The open end of a robot's shoulder joint shows a circuit board and its plugs. It needs a lid that comes off for service.

- Joint housing: round, 87.1 mm across at its rim, with a bore of 78.6 mm.
- Eight M2 threads, 5 mm deep, on an 82.2 mm circle in the rim, the first at 22.5 deg. The screws are M2 x 6, with heads 3.8 mm across and 2 mm high.
- Leads and their ties inside rise up to 1.8 mm above the rim.
- It carries no load but a hand's touch. Nothing may stand proud to catch a sleeve.
- Room: 6 mm above the rim.
- Indoors, dry. 200 a year, with no money for a mould.

With no mould allowed and only a touch to bear, I print the lid in PA12 powder and paint it.

It follows the housing's 87.1 mm rim and stands 4.5 mm high, with a 1.5 mm radius round its top edge. The top skin is 2 mm thick, which leaves 2.5 mm of height above the rim. The ties rise 1.8 mm, so they clear it by 0.7 mm.

A thin spigot, 78 mm across and 1.5 mm long, drops into the bore with 0.3 mm to spare all round. It centres the lid while the screws are started.

The screws lie in eight notches that open to the edge. Each is 4.6 mm wide for a 3.8 mm head and has a floor of 1.5 mm. The heads end 3.5 mm up, below the top, and an M2 x 6 has 4.5 mm left for the thread.

The part in FreeCAD (millimetres):

```python
"""Barrel cap 20."""

import math
import FreeCAD as App
import Part
from FreeCAD import Vector

DOME_HIGH = 11
BEARING_WIDE = 5
SPRING_LONG = 1.5
BOARD_AT = 16.5
CAP_THICK = 4.5
CAP_SKIN = 2
COVER_GAP = 0.3
DRAFT = 1
CLEAR = {2: 2.4, 2.5: 2.9, 3: 3.4, 4: 4.5, 6: 6.6, 8: 9, 10: 11}


class Module:
    """One size of joint module, and the shells that go round it."""

    def __init__(self, flange, gear, stack, offset, cap_screws):
        self.flange = flange
        self.gear = gear  # the gear's length
        self.stack = stack
        self.offset = offset  # output face to the middle plane of a barrel link
        self.cap_screws = cap_screws

    barrel = property(lambda m: m.flange + 11)
    room = property(lambda m: m.flange + 0.6)  # the bore that lets the flange in
    cap_pcd = property(lambda m: m.flange + 4.2)
    stack_from = property(lambda m: m.gear + 6)
    stack_to = property(lambda m: m.stack_from + m.stack)
    rear_bearing = property(lambda m: m.stack_to + 1)  # it lies within the stator's end turns
    back = property(lambda m: m.rear_bearing + BEARING_WIDE + SPRING_LONG)
    board = property(lambda m: m.back + BOARD_AT)
    rim = property(lambda m: m.board + 4)


LARGE = Module(flange=78, gear=36, stack=13, offset=30, cap_screws=8)


def polar(radius, angle):
    return radius * math.cos(math.radians(angle)), radius * math.sin(math.radians(angle))


def circle(pcd, count, start=0):
    """The (x, y) of evenly spaced holes."""
    return [polar(pcd / 2, start + 360 * k / count) for k in range(count)]


def lean(length, angle=DRAFT):
    return abs(length) * math.tan(math.radians(angle))


def half_section(r, spigot):
    """The face in the XZ plane that a turned piece is revolved from."""
    bore, under = spigot - 1.5, CAP_THICK - CAP_SKIN
    diagonal = math.sqrt(0.5)

    inner = Part.Arc(
        Vector(bore - 1, 0, under),
        Vector(bore - 1 + diagonal, 0, under - 1 + diagonal),
        Vector(bore, 0, under - 1),
    ).toShape()
    steps = Part.makePolygon([
        Vector(bore, 0, under - 1),
        Vector(bore, 0, -CAP_SPIGOT),
        Vector(spigot - 0.5, 0, -CAP_SPIGOT),
        Vector(spigot, 0, -CAP_SPIGOT + 0.5),
        Vector(spigot, 0, 0),
        Vector(r, 0, 0),
        Vector(r, 0, CAP_THICK - 1.5),
    ])
    outer = Part.Arc(
        Vector(r, 0, CAP_THICK - 1.5),
        Vector(r - 1.5 + 1.5 * diagonal, 0, CAP_THICK - 1.5 + 1.5 * diagonal),
        Vector(r - 1.5, 0, CAP_THICK),
    ).toShape()
    middle = Part.makePolygon([
        Vector(r - 1.5, 0, CAP_THICK),
        Vector(0, 0, CAP_THICK),
        Vector(0, 0, under),
        Vector(bore - 1, 0, under),
    ])
    return Part.Face(Part.Wire([inner] + steps.Edges + [outer] + middle.Edges))


def cap_holes(m):
    return circle(m.cap_pcd, m.cap_screws, 180 / m.cap_screws)


CAP_FLOOR, CAP_NOTCH, CAP_SPIGOT = 1.5, 4.6, 1.5


def cap_notches(m):
    """The screws' heads lie in notches of a cap's rim."""
    near, far, half = m.cap_pcd / 2, m.cap_pcd / 2 + 6, CAP_NOTCH / 2
    a, b = Vector(near, -half, CAP_FLOOR), Vector(far, -half, CAP_FLOOR)
    c, d = Vector(far, half, CAP_FLOOR), Vector(near, half, CAP_FLOOR)
    outline = Part.Wire([
        Part.LineSegment(a, b).toShape(),
        Part.Arc(b, Vector(far + half, 0, CAP_FLOOR), c).toShape(),
        Part.LineSegment(c, d).toShape(),
        Part.Arc(d, Vector(near - half, 0, CAP_FLOOR), a).toShape(),
    ])
    slot = Part.Face(outline).extrude(Vector(0, 0, DOME_HIGH))

    notches = []
    for k in range(m.cap_screws):
        angle = (180 + 360 * k) / m.cap_screws
        notches.append(slot.rotated(Vector(0, 0, 0), Vector(0, 0, 1), angle))
    height = 2 * CAP_FLOOR + 1
    for x, y in cap_holes(m):
        notches.append(Part.makeCylinder(CLEAR[2] / 2, height, Vector(x, y, -height / 2)))
    return notches


m = LARGE

r, spigot = m.barrel / 2 - lean(m.rim - m.offset), m.room / 2 - COVER_GAP
cap = half_section(r, spigot).revolve(Vector(0, 0, 0), Vector(0, 0, 1), 360)
cap = cap.cut(cap_notches(m))

result = cap
Part.show(result)
```
